The controls of an air shower sit in one frame on the booth's wall, at eye height. 300 a year. Positions are from the frame's centre, across and up.

- The wall is 1.21 mm sheet with an opening 172 x 108. Four M4 screws come through it from behind, at 95 across and 55 up or down.
- The display's glass is 96.8 x 39.5, centred 18 up, and rises 4.6 into the frame. Its board is held from behind by M2.5 screws, 46.5 across and 27.5 up or down from the display's centre.
- Two keys with 16 mm barrels sit at 25 across, 36 down. Two lights with 12 mm barrels sit at 72 across, 18 up.
- A tinted window sheet, 2 thick, covers the front and must lie flush.
- No screw may show in the booth. It is wiped with 70% alcohol.

At 300 a year a mould would not pay, and thin sheet has no depth for threads. I mill the frame from aluminium 6061-T6 plate and anodise it clear, which bears the alcohol.

It is 220 x 140, so the M4 screws lie outside the wall's opening with a rim to spare. A thickness of 10 lets me sink a recess 2 deep for the window sheet and still keep 8 for threads. All eight threaded holes run out under that sheet. A tint alone does not hide them or the screws' ends against the bright metal, so the sheet's back must be printed black, all but the display's 100 x 43, before it is fitted.

The display's opening is 100 x 43, which leaves 1.6 or more along the glass's sides, but only 0.7 at its square corners, as the opening's corners have a radius of 4. With 8 of depth behind the sheet, the glass stays 3.4 clear of it. Key and light holes have half a millimetre of play. The outer front edge has a 2 mm chamfer and corners of radius 8, so a sleeve or cloth does not catch. Everything but the back and its threads is cut from the front in one setting.

CAD program (FreeCAD, mm):

```python
"""Bezel."""

import FreeCAD as App
import Part
from FreeCAD import Vector

BEZEL_W = 220
BEZEL_H = 140
BEZEL_T = 10
BEZEL_R = 8
BEZEL_EDGE = 2
BEZEL_RIM = 7
RECESS, RECESS_R, FASCIA_T = (BEZEL_W - 2 * BEZEL_RIM, BEZEL_H - 2 * BEZEL_RIM), 5, 2
WINDOW, WINDOW_R = (100, 43), 4
BEZEL_SCREWS = [(i * 95, k * 55) for i in (-1, 1) for k in (-1, 1)]
CONTROL_PLAY = 0.5
DISPLAY_UP = 18
DISPLAY_SCREWS = [(i * 46.5, k * 27.5) for i in (-1, 1) for k in (-1, 1)]
KEY_D, KEYS = 16, [(i * 25, -36) for i in (-1, 1)]
PILOT_D, PILOTS = 12, [(i * 72, DISPLAY_UP) for i in (-1, 1)]


def holes(spots, d, reach):
    """Round holes at the spots of the XY plane, as deep as the reach to each side of it."""
    return [Part.makeCylinder(d / 2, 2 * reach, Vector(x, y, -reach)) for x, y in spots]


def slab(width, height, t, r, at=(0, 0, 0)):
    """A rectangle with round corners, raised from the height of its centre point."""
    x, y, z = at
    box = Part.makeBox(width, height, t, Vector(x - width / 2, y - height / 2, z))
    corners = [e for e in box.Edges if abs(e.CenterOfMass.z - (z + t / 2)) < 1e-6]
    return box.makeFillet(r, corners)


def shifted(spots, u, v):
    return [(a + u, b + v) for a, b in spots]


def control_holes():
    return (holes(KEYS, KEY_D + CONTROL_PLAY, BEZEL_T)
            + holes(PILOTS, PILOT_D + CONTROL_PLAY, BEZEL_T))


bezel = slab(BEZEL_W, BEZEL_H, BEZEL_T, BEZEL_R)
top_edges = [e for e in bezel.Edges if abs(e.CenterOfMass.z - BEZEL_T) < 1e-6]
bezel = bezel.makeChamfer(BEZEL_EDGE, top_edges)
bezel = bezel.cut(slab(*RECESS, FASCIA_T, RECESS_R, (0, 0, BEZEL_T - FASCIA_T)))
bezel = bezel.cut(slab(*WINDOW, BEZEL_T, WINDOW_R, (0, DISPLAY_UP, 0)))
bezel = bezel.cut(control_holes())
bezel = bezel.cut(holes(BEZEL_SCREWS, 4, BEZEL_T))
bezel = bezel.cut(holes(shifted(DISPLAY_SCREWS, 0, DISPLAY_UP), 2.5, BEZEL_T))

result = bezel
Part.show(result)
```
